A front wheel of a hire machine runs between a hollow chassis leg and an outer fork plate, and this is the axle that carries it. From the leg's inner face, the leg's 5 mm walls are at 0 to 5 and 55 to 60 mm, the wheel's two bearings, of 30 mm bore, are centred at 80 and 112 mm, and the fork plate lies at 132 to 142 mm; the holes in leg and fork are 30.5 mm. On the leg's inner side, 10 mm from that face, the mast's foot comes within 11 mm of the axle's centre line when the mast leans back 17.5 degrees; with the mast upright, it stands 115 mm behind that line. The wheel load reaches 6 kN, a yard must be able to change a wheel with hand tools in spite of wet and rust, and 300 are needed a year.

With support at both sides of the wheel, the bending is small. Between the leg's outer wall and the fork, two bearing loads of 3 kN give about 73 N m, and a 30 mm bar sees 28 MPa. That leaves plenty for kerbs and drops.

I turn it from C45, mill two flats on its head and zinc-plate it. The shank is 29.97 mm, so the bearings slide on by hand. A 38 mm head, 4 mm thick, stops against the leg's inner face. The shank is 142 mm long and ends flush with the fork's outer face, where an M10 hole, threaded 20 mm deep, takes the screw of a keeper. Stand the mast upright first, as its foot otherwise stops the head after 6 mm; then hold the head with a 34 mm spanner and undo that one screw, and the axle pushes out inwards. A 1 mm chamfer at the tip helps it find the holes again.

The head's two flats are 34 mm across. A plain round head would give a spanner no hold, and the keeper seats on the flush tip, so a tight or rusted screw would turn the whole axle with it. At the flats, the head still reaches 1.75 mm past the edge of the 30.5 mm hole.

The model, in CadQuery:

```python
"""Axle."""

import cadquery as cq

LEG_W = 60
LEG_Y = 390
LEG_IN = LEG_Y - LEG_W / 2
AXLE_D = 30
FORK_T = 10
FORK_Y = 497
SLIDE_FIT = 0.03
PIN_HEAD_T = 4


def turned(*profile):
    """A (radius, z) profile revolved about z."""
    return cq.Workplane("XZ").polyline(profile).close().revolve(360, (0, 0, 0), (0, 1, 0))


def tapped(thread, top, deep, up=1):
    """A blind tapped hole on the z axis, with its core hole and drill point below the thread."""
    core, below = TAP_DRILL[thread] / 2, deep + 0.5 * thread
    return turned(*[(r, top - up * z) for r, z in ((0, 0), (thread / 2, 0), (thread / 2, deep), (core, deep), (core, below), (0, below + 0.6 * core))])


TAP_DRILL = {3: 2.5, 4: 3.3, 5: 4.2, 6: 5, 8: 6.8, 10: 8.5, 12: 10.2, 16: 14}
AXLE_L = FORK_Y + FORK_T / 2 - LEG_IN
d = AXLE_D - SLIDE_FIT
length = AXLE_L
head = 38
flats = 34  # across the head, for a spanner
thread = 10
deep = 20

axle = turned((0, -PIN_HEAD_T), (head / 2 - 0.5, -PIN_HEAD_T), (head / 2, 0.5 - PIN_HEAD_T), (head / 2, 0), (d / 2, 0), (d / 2, length - 1), (d / 2 - 1, length), (0, length))
axle = axle.cut(tapped(thread, length, deep))

# the flats hold the axle while its keeper's screw is turned
sides = (
    cq.Workplane("XY")
    .pushPoints([(0, s * (flats + head) / 2) for s in (-1, 1)])
    .box(head, head, 3 * PIN_HEAD_T)
)

result = axle.cut(sides)
```
